Each hull of the survey boat carries its drive battery low over the keel. I need the seat that keeps it there.

Take the battery's middle as zero. The pack is 146 mm long and 75 mm across the flats of an eight-sided section, long axis fore and aft, and weighs 1.15 kg. Below it runs the keel, 13.2 mm wide with the glass tape on its sides; the taped top is at z = -53.4. The seat is fixed to that.

Two 20 mm wide straps, 1.5 mm thick, go right round pack and seat at 40 mm fore and aft of the middle. The battery is lifted straight up on the quay, so nothing may hook over it. If the boat capsizes the straps take its 11 N; fore-and-aft knocks are yours.

Bilge water is possible. Keep it light. Four a year.

The seat has to match an eight-sided pack above and a narrow keel below. Printing it in PA12 powder makes both in one piece without a tool, and nylon stands bilge water.

It is a trough with walls of about 3 mm, 153 mm long and 81 mm wide. The inside is 75.6 mm across, so the pack drops in with 0.6 mm of play. The sides stop 8 mm below the battery's middle: they hold it sideways and leave it free to lift. End walls take the fore-and-aft knocks.

Underneath, a saddle with a 13.6 mm slot reaches 9 mm down both sides of the keel. It centres the trough and gives the adhesive side faces as well as the top.

Two channels, 22 mm wide, let the straps pass between trough and keel. Windows in the floor, placed clear of the straps, and one in each end save weight.

CAD program (CadQuery, mm):

```python
"""Battery cradle. About the battery's middle"""

import math

import cadquery as cq

PRINT_PLAY = 0.6  # where a printed piece slides over another
BOND = 0.2
KEEL_T = 12
KEEL_TOP_Z = 28
SEAM_T = 0.4
BATTERY_Z = 82
BATTERY_L = 146
BATTERY_AF = 75
CRADLE_WALL = 3
BATTERY_STRAP_X = 40
BATTERY_STRAP_W = 20
CRADLE_WINDOWS = [(-62, 14), (0, 50), (62, 14)]  # x and length, clear of the straps


def block(x0, x1, y0, y1, z0, z1):
    return cq.Workplane("XY", origin=(x0, y0, z0)).box(x1 - x0, y1 - y0, z1 - z0, centered=False)


def oblong(length, width, radius):
    return cq.Sketch().rect(length, width).vertices().fillet(radius)


def octagon(flats, length, z=0):
    """An octagonal bar along x, flat side down, centred on x = 0."""
    a = flats / 2
    b = a * math.tan(math.radians(22.5))
    return (
        cq.Workplane("YZ", origin=(-length / 2, 0, z))
        .polyline([(a, -b), (a, b), (b, a), (-b, a), (-a, b), (-a, -b), (-b, -a), (b, -a)])
        .close()
        .extrude(length)
    )


half, floor, keel = BATTERY_L / 2 + 0.5, -BATTERY_AF / 2 - CRADLE_WALL, KEEL_TOP_Z + SEAM_T + BOND - BATTERY_Z
slot = KEEL_T / 2 + SEAM_T + 2 * BOND  # over the taped keel

cradle = (
    octagon(BATTERY_AF + 2 * CRADLE_WALL, 2 * (half + CRADLE_WALL))
    .cut(block(-100, 100, -50, 50, -8, 50))
    .cut(octagon(BATTERY_AF + PRINT_PLAY, 2 * half, PRINT_PLAY / 2))
    .union(block(-half - CRADLE_WALL, half + CRADLE_WALL, -slot - CRADLE_WALL, slot + CRADLE_WALL, keel - 9, floor + 1))
    .cut(block(-100, 100, -slot, slot, keel - 10, keel))
)
for x in (-BATTERY_STRAP_X, BATTERY_STRAP_X):
    cradle = cradle.cut(
        block(x - BATTERY_STRAP_W / 2 - 1, x + BATTERY_STRAP_W / 2 + 1, -20, 20, floor - 6, floor)
    )
for x, length in CRADLE_WINDOWS:
    for y, width in ((-27, 15), (0, KEEL_T), (27, 15)):
        window = cq.Workplane("XY", origin=(x, y, keel)).placeSketch(oblong(length, width, 3)).extrude(-keel)
        cradle = cradle.cut(window)
cradle = cradle.cut(cq.Workplane("YZ", origin=(-100, 0, -23)).placeSketch(oblong(40, 16, 6)).extrude(200))

result = cradle
```
